One shaft carries a motor's bell and its propeller. All heights are in mm above the motor's mounting face.

- Bearings with a 4 mm bore lie at 2 to 6 and 7.5 to 11.5; their inner rings are 5.6 mm across.
- The bell's cap has a 5.2 mm bore and lies between 12.7 and 15.7. It must be fixed to the shaft for good.
- The propeller sits on the cap: 5.1 mm bore, 6.5 mm thick, clamped by an M5 locknut 7.1 mm high.
- From below, an M3 x 4 screw seats a 0.5 mm washer on the shaft's end. An O-ring between washer and lower bearing needs 0.64 mm of height.
- Thrust is 13 N upward; unloaded, the shaft turns at up to 41,000 rpm. Crashes try to bend the shaft.
- The bearings get replaced, so the shaft must slide out of them.
- 2,000 a year.

Bearings that come off again need a hard, accurate journal. I turn the shaft in stainless steel 420, harden it and grind the journal to 3.99 mm, a sliding fit. The lower end stops at 1.36 mm, which leaves the O-ring its 0.64 mm.

Above the bearings a 5.6 mm shoulder rests on the inner ring only. A 7 mm collar follows, and the propeller nut clamps cap and propeller down against it. The cap's seat is 5.23 mm, so it presses in by 0.03 mm.

Where the journal meets the 5.6 mm shoulder, the corner has a radius of 0.1 mm. No wheel grinds it sharp, and a crash, which bends the shaft most just there, would sooner start a crack in the hard steel from a sharp corner. The radius can't be larger, as 0.1 mm is the most that the edge of so small a bearing clears.

The M5 end reaches 30.5 mm, 1.2 mm beyond the nut. Its thread is 10 mm long and starts inside the propeller's hub, so the nut can always pull tight.

A 2.5 mm bore runs right through. It saves mass and is the core hole for the 5 mm of M3 thread below. The wall there is only 0.5 mm, but thrust puts just 13 / 5.4 = 2.4 MPa on it.

The part in CadQuery (millimetres):

```python
"""Motor shaft. Hollow, with the M5 propeller thread on top and an M3 thread below."""

import cadquery as cq

M3 = 3
M3_CORE = 2.5
M5 = 5
BEARING_BORE = 4
BEARING_W = 4
INNER_RING_D = 5.6
BEARING_Z = (2, 7.5)
TUBE_TOP = BEARING_Z[1] + BEARING_W
CAP_UNDER = 12.7
SEAT_Z = 15.7
SHAFT_TOP = 30.5
SHAFT_CHAMFER = 0.5
CAP_SEAT, PRESS, SLIP, END_THREAD, LEAD_IN = 5.2, 0.03, 0.01, 5, 0.3
COLLAR_D = 7
COLLAR_T = 0.7
SEAT_LEAD = 0.2
SHOULDER_R = 0.1  # the most that the upper bearing's edge clears
O_RING_ROOM = 0.64
SHAFT_FOOT = BEARING_Z[0] - O_RING_ROOM  # the end screw and its washer seat on the shaft


def turned(profile):
    """A half section (radius, height), ready to be revolved about z."""
    return cq.Workplane("XZ").polyline(profile).close()


foot, journal, seat = SHAFT_FOOT, (BEARING_BORE - SLIP) / 2, (CAP_SEAT + PRESS) / 2
shaft = turned([
    (M3 / 2, foot), (journal - 0.15, foot), (journal, foot + LEAD_IN), (journal, TUBE_TOP), (INNER_RING_D / 2, TUBE_TOP),
    (INNER_RING_D / 2, CAP_UNDER - COLLAR_T), (COLLAR_D / 2, CAP_UNDER - COLLAR_T), (COLLAR_D / 2, CAP_UNDER), (seat, CAP_UNDER),
    (seat, SEAT_Z - SEAT_LEAD), (M5 / 2, SEAT_Z), (M5 / 2, SHAFT_TOP - SHAFT_CHAMFER), (M5 / 2 - SHAFT_CHAMFER, SHAFT_TOP),
    (M3_CORE / 2, SHAFT_TOP), (M3_CORE / 2, foot + END_THREAD), (M3 / 2, foot + END_THREAD),
]).revolve(360, (0, 0, 0), (0, 1, 0))

result = (
    shaft.edges("%CIRCLE")
    .filter(lambda e: abs(e.Center().z - TUBE_TOP) < 0.01 and e.radius() < BEARING_BORE / 2)
    .fillet(SHOULDER_R)  # where the journal meets the shoulder
)
```
